- Closes the dry motor box of a pool robot and carries its pump motor, upright.
- Datum: middle of the sealing face; (x, y, z), y rearward.
- Box: flange 250.6 x 166.6 mm; O-ring on a line 229.6 x 145.6; 3.5 mm screws at x 0, ±48, ±96, y ±79, and at (±121, -46), (±121, 40).
- Pump motor: 56 x 70 mm, axis at y -14, face up at z 71; pilot 20, four M3 on 35; 8 mm shaft with two 8 x 22 x 5 seals.
- The impeller's guide ring rests at z 93 on three points, 46 from that axis, at 30°, 150° and 270°, each with a 2.9 x 9.5 mm thread-forming screw through a 3 mm foot. Blades clear it by 0.8 mm, also at depth.
- M12 fittings at (±84, -44), (±84, -18), (±84, 46), (-66, -56), (68, 19).
- 25 kPa from outside; 0.5 bar inside in test.
- 20,000 a year.

At 2.5 m the water presses on the lid with 0.025 x 230 x 146 = 840 N. The pump stands 14 mm off the middle, so a plate that sags also tilts the pump, and the blades have only 0.8 mm.

Two ribs, 25 mm high and 2.4 thick at the root, 1.9 at the top, therefore run from front to rear on either side of the pump. Alone they have 5,540 mm⁴, against 820 for the 3.5 mm plate. Webs tie them to the motor's tower through two of the guide ring's posts. A lower rib follows the O-ring, so the lid presses it evenly between screws.

The tower is a 3.5 mm wall round the motor, open to the dry side, with a hub on top that centres the motor's pilot and seats both seals. The ring's posts stand on the same piece, so ring and shaft stay in line.

PBT-GF30 is stiff and hardly swells in water. Everything points up or down, so the injection mould needs no slides.

CAD program (CadQuery, mm):

```python
"""Box lid, drawn where it sits in the robot: the brief's datum, the middle of the sealing face, lies at (0, 120, 112) here."""

import math
import cadquery as cq

UP = (0, 0, 1)
DOWN = (0, 0, -1)
LEFT = (1, 0, 0)
FAR = 400
FINE = 0.6
WALL = 3.5
THIN = 2
BIG_CLEAR = 4.2
SMALL_LONG = 9.5
SMALL_PILOT = 2.3
SMALL_BOSS = 6.2
PUMP_Y = 106
BOX_X, BOX_FROM, BOX_TO, BOX_R = 110, 52, 188, 12  # inside, at the floor
BOX_TOP = 112
BOX_SCREWS = [(x, y) for x in (-96, -48, 0, 48, 96) for y in (BOX_FROM - 11, BOX_TO + 11)] + [(s * (BOX_X + 11), y) for y in (74, 160) for s in (1, -1)]
MOTOR_PCD = 35
PILOT_D = 20
SEAL_D, SEAL_W, SEAL_SEAT = 22, 5, 2.7  # two rotary shaft seals 8 x 22 x 5 stand on a shoulder, with grease between their lips
SEAL_HUB = SEAL_SEAT + 2 * SEAL_W + 0.3
PUMP_D = 56
PUMP_Z = 183
RING_Z = 205
RING_POST_R = 46
LID_RIB_X, LID_RIB_T, LID_RIB_H, LID_RIB_END, LID_RIB_SLOPE = 52, 2.4, 25, 6.8, 45  # two deep ribs carry the pump's tower, so that the water's pressure doesn't tilt it
PROBE_AT = (-84, 166)
VALVE_AT = (84, 166)
PLUGS = {"battery": (-28, 139), "charger": (68, 139), "pump motor": (0, 111), "pump Hall": (17, 126), "left motor": (56, 111),
         "left Hall": (73, 126), "right motor": (-56, 111), "right Hall": (-39, 126),
         "left side": (84, 102), "right side": (-84, 102), "left eye": (84, 76), "right eye": (-84, 76),
         "panel": (-66, 64), "reed": (66, 61), "water": (-84, 116), "thermistor": (-40, 140)}  # on the main board
SOCKETS = {name: PLUGS[name] for name in ("left eye", "right eye", "left side", "right side", "panel", "charger")}  # in the lid, each over its plug on the board
LID_HOLES = [*SOCKETS.values(), PROBE_AT, VALVE_AT]


def lean(length, angle=FINE):
    """What a drafted face gains over that length."""
    return length * math.tan(math.radians(angle))


def bosses(d, points, z, length, way=UP):
    """Drafted rounds, d across at their roots, that narrow along way."""
    cone = cq.Solid.makeCone(d / 2, d / 2 - lean(length), length, cq.Vector(0, 0, 0), cq.Vector(*way))
    return cq.Workplane("XY", origin=(0, 0, z)).pushPoints(points).eachpoint(lambda at: cone.moved(at), True)


def pins(d, points, z, length):
    return cq.Workplane("XY", origin=(0, 0, z)).pushPoints(points).circle(d / 2).extrude(length)


def pilots(d, points, z, length, way=UP):
    """The cored holes for thread-forming screws, d across half way down."""
    return bosses(d + lean(length), points, z, length, way)


def polar(r, angle):
    return r * math.cos(math.radians(angle)), r * math.sin(math.radians(angle))


def box_ring(out, z0, z1):
    """The box's plan, so far outside its inner foot, from z0 to z1 and narrowing that way."""
    plan = cq.Sketch().rect(2 * (BOX_X + out), BOX_TO - BOX_FROM + 2 * out).vertices().fillet(BOX_R + out)
    plane = cq.Plane((0, (BOX_FROM + BOX_TO) / 2, z0), LEFT, UP if z1 > z0 else DOWN)
    return cq.Workplane(plane).placeSketch(plan).extrude(abs(z1 - z0), taper=FINE)


BOX_RIM = 15.3
CORD_OUT = 4.8
MOTOR_SCREWS = [(x, PUMP_Y + y) for x, y in (polar(MOTOR_PCD / 2, 45 + 90 * k) for k in range(4))]
RING_POSTS = [(x, PUMP_Y + y) for x, y in (polar(RING_POST_R, 30 + 120 * k) for k in range(3))]


def seal_bore():
    """Centres a motor's pilot, and takes two shaft seals, DIN 3760, against a shoulder, with a lead-in."""
    pilot_r, r = PILOT_D / 2, SEAL_D / 2
    return (
        cq.Workplane("XZ", origin=(0, PUMP_Y, PUMP_Z))
        .polyline([(0, -1), (pilot_r, -1), (pilot_r, SEAL_SEAT), (r, SEAL_SEAT), (r, SEAL_HUB - 0.8), (r + 0.3, SEAL_HUB),
                   (0, SEAL_HUB)])
        .close()
        .revolve(360, (0, 0, 0), (0, 1, 0))
    )


def tower_ribs():
    """The left ones: a rib from the lid's front to its rear, which falls toward its ends, and a web from the tower through a post to it."""
    top, front, rear = BOX_TOP + WALL, BOX_FROM - CORD_OUT, BOX_TO + CORD_OUT
    (post_x, post_y), low, high = RING_POSTS[0], top + LID_RIB_END, top + LID_RIB_H
    outline = [(front, top), (front, low), (front + LID_RIB_SLOPE, high), (rear - LID_RIB_SLOPE, high), (rear, low), (rear, top)]
    rib = (
        cq.Workplane("XY", origin=(LID_RIB_X, (front + rear) / 2, top))
        .rect(LID_RIB_T, rear - front)
        .extrude(LID_RIB_H, taper=FINE)
        .intersect(cq.Workplane("YZ").polyline(outline).close().extrude(FAR))
    )
    way, reach = cq.Vector(post_x, post_y - PUMP_Y, 0), RING_POST_R * LID_RIB_X / post_x
    middle = cq.Vector(0, PUMP_Y, top) + way.normalized() * ((reach + PUMP_D / 2) / 2)
    web = (
        cq.Workplane(cq.Plane(middle, way, UP))
        .rect(reach - PUMP_D / 2, LID_RIB_T)
        .extrude(LID_RIB_H - 1, taper=FINE)
    )
    return rib, web


top, tower = BOX_TOP + WALL, PUMP_D + 1 + 2 * lean(PUMP_Z - BOX_TOP)
pump = [(0, PUMP_Y)]

lid = (
    box_ring(BOX_RIM, BOX_TOP, top)
    .union(bosses(tower + 2 * WALL, pump, BOX_TOP, PUMP_Z + WALL - BOX_TOP))
    .union(bosses(SEAL_D + 5.6, pump, PUMP_Z, SEAL_HUB))
)

# ribs: over the O-ring, and across
lid = lid.union(box_ring(CORD_OUT + 1.1, top, top + 7).cut(box_ring(CORD_OUT - 1.1, top + 7, top)))
for rib in tower_ribs():
    lid = lid.union(rib).union(rib.mirror("YZ"))
lid = lid.union(
    cq.Workplane("XY", origin=(0, 153, top)).rect(2 * (BOX_X + CORD_OUT), THIN + 0.2).extrude(6.6, taper=FINE)
)

lid = (
    lid.union(bosses(12.4, RING_POSTS, top, RING_Z - 10 - top))
    .union(bosses(SMALL_BOSS + 0.6, RING_POSTS, RING_Z - 10, 10))
    .cut(bosses(tower, pump, BOX_TOP, PUMP_Z - BOX_TOP))
    .cut(bosses(7.6, RING_POSTS, BOX_TOP, RING_Z - 12.5 - BOX_TOP))
    .cut(seal_bore())
    .cut(pins(3.4, MOTOR_SCREWS, PUMP_Z, WALL))
    .cut(pilots(SMALL_PILOT, RING_POSTS, RING_Z, SMALL_LONG - 1, DOWN))
    .cut(pins(BIG_CLEAR, BOX_SCREWS, BOX_TOP, WALL))
    .cut(pins(12.2, LID_HOLES, BOX_TOP, WALL))
)

result = lid
```
